- Carries a servo motor on the back of a machine's rear plate and lets it slide to tension a toothed belt. 40 a year.
- Datum: the motor's axis. "Along" is the line away from the driven ball screw.
- Motor: 130 mm square flange, 12 mm thick; spigot 110 × 6 mm; four M8 × 20 screws on a 145 mm circle, put in from the motor's side. Its body, 10.7 kg, points forward through the rear plate.
- Rear plate: opening 144 mm along × 136 across; M8 threads at ±50 along, ±86 across.
- Belt travel: 4 mm each way. An M6 jack screw pushes on the edge nearest the ball screw. Its tip is 70 mm from the axis and 6 mm off the rear plate.
- Load: 14.3 N m on a pulley of 40.7 mm radius.
- The pulley's hub begins 20.5 mm behind the rear plate. Dry hall.

This is a flat adapter between a fixed motor flange and a rear plate with a larger opening. I cut it by laser from 12 mm S235, slots included. Only the 110 mm spigot seat is milled, because it places the pulley.

It measures 140 × 198 mm. The half width of 70 mm puts its edge at the jack screw's tip. Across, it laps the opening by 31 mm at each end, and there it is screwed down.

The four slots are 9 mm wide with 8 mm of travel, which gives the 4 mm each way. The jack screw sets the tension, and then the M8 screws clamp the plate. The drive adds 14.3 / 0.0407 = 351 N of belt pull.

Of each 20 mm motor screw, 12 mm lie in the flange and 8 mm in this plate's thread, so the tip stays inside. The plate also ends 8.5 mm short of the pulley's hub.

The model, in CadQuery:

```python
"""Ram motor plate."""

from math import cos, radians, sin
import cadquery as cq


def polar(r, angle):
    return r * cos(radians(angle)), r * sin(radians(angle))


def ring(d, count, start=0):
    return [polar(d / 2, start + 360 * k / count) for k in range(count)]


def grid(us, vs):
    return [(u, v) for u in us for v in vs]


def both(size):
    return -size, size


CLEAR = {3: 3.4, 4: 4.5, 5: 5.5, 6: 6.6, 8: 9, 10: 11, 12: 13.5, 16: 17.5}
MOTOR_PLATE_T, MOTOR_PLATE_RIM, TAKE_UP = 12, 5, 4
RAM_AXIS = dict(motor=(130, 208, 110, 6, 24, 65), motor_holes=ring(145, 4, 45), motor_screw=8,
                plate_holes=grid(both(86), both(50)))


def motor_plate(axis):
    square, _, spigot = axis["motor"][:3]
    holes = [(u, v) for v, u in axis["plate_holes"]]
    return (
        cq.Workplane("XY")
        .box(square + 2 * MOTOR_PLATE_RIM, 2 * holes[-1][1] + 26, MOTOR_PLATE_T, centered=(True, True, False))
        .edges("|Z").fillet(6)
        .faces(">Z").workplane(origin=(0, 0, 0))
        .hole(spigot)
        .pushPoints(axis["motor_holes"]).hole(axis["motor_screw"])
        .pushPoints(holes).slot2D(2 * TAKE_UP + CLEAR[8], CLEAR[8]).cutThruAll()  # belt take-up
    )


plate = motor_plate(RAM_AXIS)

result = plate
```
